Above a compressor's oil thermostat the housing is open and needs a closure that a fitter can take out with a spanner. Datum: the housing's machined face, 44 mm wide; z outward.

The opening has an M30 x 1.5 thread, down to z −14.5. At its mouth is a recess, 31 mm wide and 3 mm deep, for an O-ring 27 x 2. On the same axis stands the thermostat's 3 mm pin. Its end must bear on the closure at z 7, with up to 66 N. The neck round the pin, 7 mm thick, reaches z −12.

Behind the closure is mineral oil at up to 14 bar and 110 °C. The housing is aluminium. One per machine, so 800 a year.

Oil at 14 bar pushes on the 31 mm recess with 755 mm² · 1.4 MPa = 1,060 N, and the pin adds 66 N. That is little for an M30 thread, so the pin and the O-ring shape this part.

It is brass C360, turned from bar, with the hexagon milled afterwards. The M30 thread runs from z −12 to −3. Above it a neck of 27.8 mm carries the O-ring in the housing's recess, and a 38 mm flange, 4 mm thick, covers the recess and stops on the face.

A 17.5 mm pocket goes up to z 7, where the pin bears. That is above the face, so the pocket reaches into the hexagon, which is 27 mm across flats and ends at z 13. Over the pocket 6 mm of brass remain.

The part in CadQuery (millimetres):

```python
"""Thermostat cap."""

import math
import cadquery as cq

M30_D = 30
M30_STUD = 12
RELIEF = 3  # a thread's run-out
CAP_POCKET = 7
CAP_POCKET_D = 17.5
CAP_NECK = (27.8, RELIEF)
CAP_HEX = (27, 4, 13)
FLANGE_D = 38
EDGE = 0.5

neck, recess = CAP_NECK
af, flange, top = CAP_HEX

# The stud and the flange, their outer edges broken
stud = (
    cq.Workplane("XY", origin=(0, 0, -M30_STUD))
    .circle(M30_D / 2)
    .extrude(M30_STUD - recess)
    .edges("%CIRCLE")
    .chamfer(EDGE)
)
collar = (
    cq.Workplane("XY")
    .circle(FLANGE_D / 2)
    .extrude(flange)
    .edges("%CIRCLE")
    .chamfer(EDGE)
)

# Its O-ring lies on the neck, under the flange.
groove = cq.Workplane("XY", origin=(0, 0, -recess)).circle(neck / 2).extrude(recess)

hexagon = (
    cq.Workplane("XY", origin=(0, 0, flange))
    .polygon(6, af / math.cos(math.pi / 6))
    .extrude(top - flange)
)

# A blind pocket with a flat floor
pocket = (
    cq.Workplane("XY", origin=(0, 0, -M30_STUD))
    .circle(CAP_POCKET_D / 2)
    .extrude(M30_STUD + CAP_POCKET)
)

result = stud.union(groove).union(collar).union(hexagon).cut(pocket)
```
